An underwater vehicle's electronics tube, 120 mm in diameter and 3 kg when filled, rests in two cradles; above each cradle a clamp must hold it down, also when the vehicle is carried upside down. The deck's top lies 7 mm below the tube's axis, and an M5 screw with a 10 mm washer goes down through it 78 mm to each side. A foam float covers the clamp: its arch has a radius of 72 mm about a point 4 mm above the tube's axis. Around each screw it has a pocket 22 mm wide along the tube, which reaches 94 mm out and 17 mm above the axis. The clamp comes off for service and lives in sea water. The yearly need is 200.

Half the tube's weight is only 15 N, so the float's arch decides the shape more than strength does. A rim of 10 mm gives an outer radius of 70 mm, which leaves 2 mm at the sides and 6 mm at the top.

The clamp is routed from 14 mm HDPE, which resists the sea and is soft enough not to mark the tube. Its feet end 1 mm above the deck. Without that gap they would land before the arch gripped; with it, the screws draw the arch down on the tube.

Each foot is 14 mm high and drilled 5.5 mm for the screw. It ends 86 mm from the axis, inside the pocket. The corner between arch and foot has a radius of 3.2 mm: a 6 mm cutter can make it, and it ends just short of the washer.

The part in FreeCAD (millimetres):

```python
"""Tube clamp."""

import math

import FreeCAD as App
import Part
from FreeCAD import Vector

PLATE = 14  # every frame plate
DECK_TOP = 185
CLAMP_SCREW = 78
CLAMP_RIM, CLAMP_FOOT, CLAMP_GAP = 10, 14, 1
HULL_Z = 192
HULL_D = 120
CLEAR = {2.5: 2.9, 3: 3.4, 4: 4.5, 5: 5.5, 6: 6.6}
SIDES = (1, -1)


def arch_outline(bore, base, screw):
    """A clamp that spans a tube and stands on two feet, base below the tube's axis."""
    inner = bore / 2
    outer = inner + CLAMP_RIM
    end = screw + 8
    top = CLAMP_FOOT - base
    root = math.sqrt(outer**2 - top**2)  # where the rim meets the top of a foot

    foot = [(root, top), (end, top), (end, -base), (inner, -base), (inner, 0)]
    left = Part.makePolygon([Vector(-x, y, 0) for x, y in foot])
    right = Part.makePolygon([Vector(x, y, 0) for x, y in reversed(foot)])
    rim = Part.Arc(Vector(root, top, 0), Vector(0, outer, 0), Vector(-root, top, 0)).toShape()
    seat = Part.Arc(Vector(-inner, 0, 0), Vector(0, inner, 0), Vector(inner, 0, 0)).toShape()
    return Part.Face(Part.Wire([rim] + left.Edges + [seat] + right.Edges))


TUBE_CLAMP = (HULL_D, HULL_Z - DECK_TOP - CLAMP_GAP, CLAMP_SCREW)


def arch_clamp(bore, base, screw):
    clamp = arch_outline(bore, base, screw).extrude(Vector(0, 0, PLATE))
    # upright edges at the top of the feet
    corners = [
        e for e in clamp.Edges
        if abs(e.CenterOfMass.y - CLAMP_FOOT + base) < 0.01
        and abs(e.CenterOfMass.z - PLATE / 2) < 0.01
    ]
    clamp = clamp.makeFillet(3.2, corners)
    for s in SIDES:
        clamp = clamp.cut(Part.makeCylinder(
            CLEAR[5] / 2, CLAMP_FOOT + 1, Vector(s * screw, -base, PLATE / 2), Vector(0, 1, 0)))
    return clamp


result = arch_clamp(*TUBE_CLAMP)
Part.show(result)
```
